A robot's screen stands on a hollow steel mast that is open at the rear. Your part closes it, hides the cables and carries the box with the emergency stops.

Datum: the middle of the mast's section, on top of its foot plate; sizes in mm. The mast is a U, 147 wide inside, whose side walls end 22 behind the datum. Each wall has three 3.4 holes for M3 screws, 9 behind the datum, at heights 70, 325 and 580. The screen leans over the top and leaves 671 of height at the rear. Its mounting plate slopes through the mast; from 622 up it blocks the space along the side walls.

The stop box, 74 wide and 72 high with 1.5 walls, joins your rear face 23 to the robot's right, at height 429. Plugs and wires must pass into it. A hand may strike a button with 100 N. The back comes off for service. Yearly need: 600.

The back must fit inside the mast's walls and come off with six screws. I fold a shallow channel from 1.5 mm DC01 steel, which bends cleanly and takes the welded stop box.

It is 146.4 mm wide outside, 0.3 mm clear of the mast on each side, so it still slides in after coating. Its face ends flush with the mast's edges. The flanges reach 20 mm forward, past the screw line, and hold self-clinching M3 nuts in 4.2 mm holes; 1.5 mm of sheet is too thin to tap.

The back starts 0.5 mm above the foot and ends at 670 mm, just under the screen. The flanges stop earlier, at 617 mm, because the sloping plate needs their room above that. Behind the stop box a 66 × 64 mm opening lets plugs through and leaves a few millimetres of face inside its walls for the joint. The edges are deburred on both sides, as hands hold them at service.

CAD program (CadQuery, mm):

```python
"""Mast back."""

import cadquery as cq

DECK_Z = 315
SIDES = (-1, 1)
THIN = 1.5
CLINCH = {3: (4.2, 6.3, 1.5), 4: (5.4, 7.9, 2), 6: (8.7, 11, 4)}  # self-clinching nut: hole, body, height

MAST_W = 150
MAST_D = 44
MAST_FOOT_T = 6
MAST_Z = DECK_Z + MAST_FOOT_T
MAST_BACK_H = 670
MAST_FLANGE_H = 617
MAST_FLANGE, MAST_PLAY, MAST_SCREW_Y, MAST_SCREW_Z = 20, 0.3, 9, (70, 325, 580)
MAST_STOP_Z = 750
STOP_HOUSING, STOP_HOUSING_X = (74, 72, 70), -23  # behind the mast; a button looks out to each side, and the right one stands clear of the mast's edge, to be seen from ahead

side = MAST_W / 2 - 1.5 * THIN - MAST_PLAY  # to the middle of the flange's sheet
sheet = cq.Workplane("XY", origin=(0, MAST_D / 2 - MAST_FLANGE, 0.5))
inside = (
    sheet.box(2 * side - THIN, MAST_FLANGE - THIN, MAST_BACK_H - 0.5, centered=(True, False, False))
    .edges("|Z and >Y")
    .fillet(THIN)
)
cover = (
    sheet.box(2 * side + THIN, MAST_FLANGE, MAST_BACK_H - 0.5, centered=(True, False, False))
    .edges("|Z and >Y")
    .fillet(2 * THIN)
    .cut(inside)
)

# the flanges end under the head plate
head_room = (
    cq.Workplane("XY", origin=(0, 0, MAST_FLANGE_H))
    .pushPoints([(s * side, 0) for s in SIDES])
    .rect(6, 2 * MAST_D)
    .extrude(100)
)
screws = (
    cq.Workplane("YZ")
    .pushPoints([(MAST_SCREW_Y, z) for z in MAST_SCREW_Z])
    .circle(CLINCH[3][0] / 2)
    .extrude(MAST_W, both=True)
)
# opens into the stop housing
stop_opening = (
    cq.Workplane("XZ", origin=(STOP_HOUSING_X, MAST_D / 2, MAST_STOP_Z - MAST_Z))
    .rect(STOP_HOUSING[0] - 8, STOP_HOUSING[1] - 8)
    .extrude(THIN)
    .edges("|Y")
    .fillet(4)
)

result = cover.cut(head_room).cut(screws).cut(stop_opening)
```
